A 0.5 kg diaphragm pump hangs beside a level tube of 14 mm diameter on a spray drone, and two of these pieces, 44 mm apart along the tube, connect them, one of them almost at the pump's centre of mass. Measured from the tube's axis, each picks up two pump feet, 3 mm thick with 4.5 mm holes, one straight below the axis and one 60 mm out to the side, their upper faces 11 mm below the axis; the tube has an upright 4.5 mm hole at each piece. The pump shakes at 3,000 rpm, a hard landing multiplies its weight by eight, spray gets everywhere, and the yearly need is 400.

The pump's weight acts to one side, so the piece must not turn on the tube. An M4 bolt passes through the saddle, the tube and the near foot. It clamps saddle and foot together, but by itself it does not lock them to the tube: 4 mm of bolt in a 4.5 mm hole, 7 mm from the axis, lets the saddle turn 2° either way, or 1 mm at the pump's middle, and the solid block cannot be drawn tight on the tube. I therefore have the bore glued to the degreased tube with epoxy, which fills the 0.05 mm gap all round, and the pump bolted on before it sets, with the bolt waxed where it crosses the tube so that the pump can still come off; a landing's 20 N at 60 mm, or 1.2 N m, then shears some 360 mm² of glue at 0.5 MPa. The far foot takes an M4 screw from below.

I mill it from 6061-T6, 10 mm thick. A 22 mm square block surrounds the tube with a 14.1 mm bore and slides on from the end, so there is no clamp to shake loose. From its lower edge a bar runs out to the far foot, flush with the block, so both feet lie on one plane.

The bar is 7 mm deep for the sake of the thread, which gets nearly two diameters. Strength hardly matters: in a landing one saddle may take all 40 N, half of it at the far foot. Over 49 mm, 20 N gives 0.98 N m on 82 mm³, or 12 MPa.

The model, in build123d:

```python
"""Pump saddle."""

from build123d import *

CLEAR = {3: 3.4, 4: 4.5, 5: 5.5}
LEAD_IN = 0.5
SLIDE_FIT = 0.1  # a socket's play over a stock tube
RAIL_D = 14
PUMP_FOOT_Y = 30
SADDLE_T, SADDLE_D, SADDLE_BAR = 10, 22, 7
UP = (Align.CENTER, Align.CENTER, Align.MIN)
Y = Vector(0, 1, 0)
Z = Vector(0, 0, 1)


def outline(*corners, mode=Mode.ADD):
    """A polygon; a third number rounds that corner."""
    points = [c[:2] for c in corners]
    if sum(a[0] * b[1] - a[1] * b[0] for a, b in zip(points, points[1:] + points[:1])) < 0:
        points.reverse()
    with BuildSketch(mode=Mode.PRIVATE) as shape:
        Polygon(*points, align=None)
        for corner in corners:
            if len(corner) == 3:
                fillet(nearest(shape, corner[:2]), corner[2])
    add(shape.sketch_local, mode=mode)


def nearest(sketch, *points):
    return [sketch.vertices().sort_by_distance((*point, 0))[0] for point in points]


def boss(start, way, diameter, length, mode=Mode.ADD):
    with Locations(Plane(start, z_dir=way)):
        Cylinder(diameter / 2, length, align=UP, mode=mode)


def bore(mouth, way, diameter, depth, lead_in=0):
    boss(mouth, way, diameter, depth, Mode.SUBTRACT)
    if lead_in:
        with Locations(Plane(mouth, z_dir=way)):
            Cone(diameter / 2 + lead_in, diameter / 2, lead_in, align=UP, mode=Mode.SUBTRACT)


half, reach = SADDLE_D / 2, 2 * PUMP_FOOT_Y
with BuildPart() as saddle:
    with BuildSketch(Plane.XZ):
        outline((-half, -half, 3), (reach + 6, -half, 1), (reach + 6, SADDLE_BAR - half, 3), (half, SADDLE_BAR - half, 6), (half, half, 6), (-half, half, 6))
    extrude(amount=SADDLE_T / 2, both=True)
    for side in (1, -1):  # glued to the tube with epoxy, as the bolt alone lets it turn
        bore((0, side * SADDLE_T / 2, 0), -side * Y, RAIL_D + SLIDE_FIT, SADDLE_T / 2, LEAD_IN)
    bore((0, 0, -half), Z, CLEAR[4], SADDLE_D)
    bore((reach, 0, -half), Z, 4, SADDLE_BAR)

result = saddle.part
```
